- Job: spacer at the locking bolt of a drone's swinging arm. Tightening a hand nut must clamp the arm; loosening it must let the arm swing.
- Datum: underside of the arm, a tube 30 mm high with 1 mm walls and a 10.0 mm hole through top and bottom. The spacer stays in the tube.
- Plates: inner faces at z = -1 and z = 31, held apart by posts. The lower has a curved slot 5.6 mm wide, running through under the bolt. The upper has a slot of the same width, which ends at the bolt in a 9.2 mm hole.
- Bolt: M5, from below. Once the nut is slack, the bolt must not drop.
- Loads: about 1 kN of clamp. Rotor thrust of 85 N, 495 mm further out, gives 42 N m, which the tube's two walls pass on as up to 1.5 kN sideways each.
- Outdoors, with spray mist.
- 1,200 a year.

The spacer has to be loose and tight between the same two plates, so its length matters most. I make it 31.8 mm for a 32 mm gap. It slides with 0.1 mm at each end, and the nut only has to pull the plates in by 0.2 mm to grip it.

It is turned from 6061-T6 bar. The body is 10.04 mm, a press fit in the tube. Sideways it bears on the walls with 1,450 / (10 × 1) = 145 N/mm², below the alloy's yield of about 240.

The upper plate's 9.2 mm hole would leave a plain 10 mm end almost nothing to bear on, so the top has a 14 mm flange, which also rests on the tube.

The bore is 5.1 mm. At the lower end a seat 7.5 mm wide and 1.8 mm deep takes a 5 x 1.5 O-ring, which grips the slack bolt. Seat and slot leave about 14 mm² of that end in contact: 1,000 / 14 = 71 N/mm².

The model, in CadQuery:

```python
"""Lock sleeve. Shorter than the posts: it swings free until the star nut draws both plates onto it. An O-ring in its lower end keeps the loosened bolt from dropping."""

import cadquery as cq

ARM_H = 30
ARM_PLAY, LOCK_PLAY = 1, 0.1  # from each plate to the tube, and to a lock sleeve
SLEEVE_D = 10
SLEEVE_BORE = 5.1
SLEEVE_GRIP = 0.04
SLEEVE_FLANGE_D = 14
SLEEVE_LEAD_IN = 0.4
LOCK_RING_SEAT = (7.5, 1.8)


def turned(points):
    """A round piece from its half section (radius, height)."""
    return cq.Workplane("XZ").polyline(points).close().revolve(360, (0, 0), (0, 1))


def sleeve_outside(play):
    """From the lower end up. It stands proud of the tube at both ends, so that the bolts clamp the sleeves and leave the tube free."""
    r, low, top = (SLEEVE_D + SLEEVE_GRIP) / 2, play - ARM_PLAY, ARM_H + ARM_PLAY - play
    return [(r - 0.3, low), (r, low + 0.3), (r, ARM_H), (SLEEVE_FLANGE_D / 2, ARM_H), (SLEEVE_FLANGE_D / 2, top)]


sunk = LOCK_RING_SEAT[1]

outside, bore, lead_in, seat = sleeve_outside(LOCK_PLAY), SLEEVE_BORE / 2, SLEEVE_LEAD_IN, LOCK_RING_SEAT[0] / 2
low, top = outside[0][1], outside[-1][1]
mouth = [(bore, low + sunk + lead_in), (bore + lead_in, low + sunk), (seat, low + sunk), (seat, low)]

result = turned([*outside, (bore + lead_in, top), (bore, top - lead_in), *mouth])
```
